- Connects a flask to a rubber valve on the side of a freeze dryer, and carries water vapour under vacuum.
- The valve's socket is 18 mm deep, with an 18.9 mm bore and inner ribs of 18.2 mm. It is made for standard 3/4 inch (19.05 mm) adapters.
- The socket points down and leans 24 degrees out from the cabinet's side. Its floor is centred 25 mm out from that side.
- The flask's rubber cap has a neck 18 mm deep with a 17.5 mm bore. Beyond the adapter's end the cap widens to 112 mm, and it must not touch the cabinet.
- Pushed on and pulled off by hand, every day; washed and autoclaved.
- Two in each machine, 600 a year.

Standard stainless tube of 19.05 mm already has the outside that both rubber sockets want, so the part is a cut length with no machining on its diameter. Stainless also stands the autoclave. A 1.2 mm wall leaves a 16.6 mm bore for the vapour.

The length comes from the cap. At 94 mm, the cap's 112 mm rim passes the cabinet's side with about 13 mm to spare; an adapter 35 mm shorter would let it touch. With 18 mm in each socket, 58 mm stays free for the hand.

The cap's neck squeezes the tube by 1.55 mm on diameter and the valve's ribs by 0.85 mm, so the flask tends to come off at the valve with its adapter still in the cap.

All four end edges have a 0.3 mm chamfer. A sharp edge would cut the rubber as the tube is pushed in.

The part in CadQuery (millimetres):

```python
"""Straight adapter."""

import cadquery as cq

PORT_D = 19.05
ADAPTER_L = 94
STRAIGHT_ADAPTER = (PORT_D, 1.2, ADAPTER_L)
TUBE_CHAMFER = 0.3


def tube(d, wall, length):
    return cq.Workplane("XY").circle(d / 2).circle(d / 2 - wall).extrude(length)


pipe = tube(*STRAIGHT_ADAPTER)

result = pipe.faces("%PLANE").edges().chamfer(TUBE_CHAMFER)
```
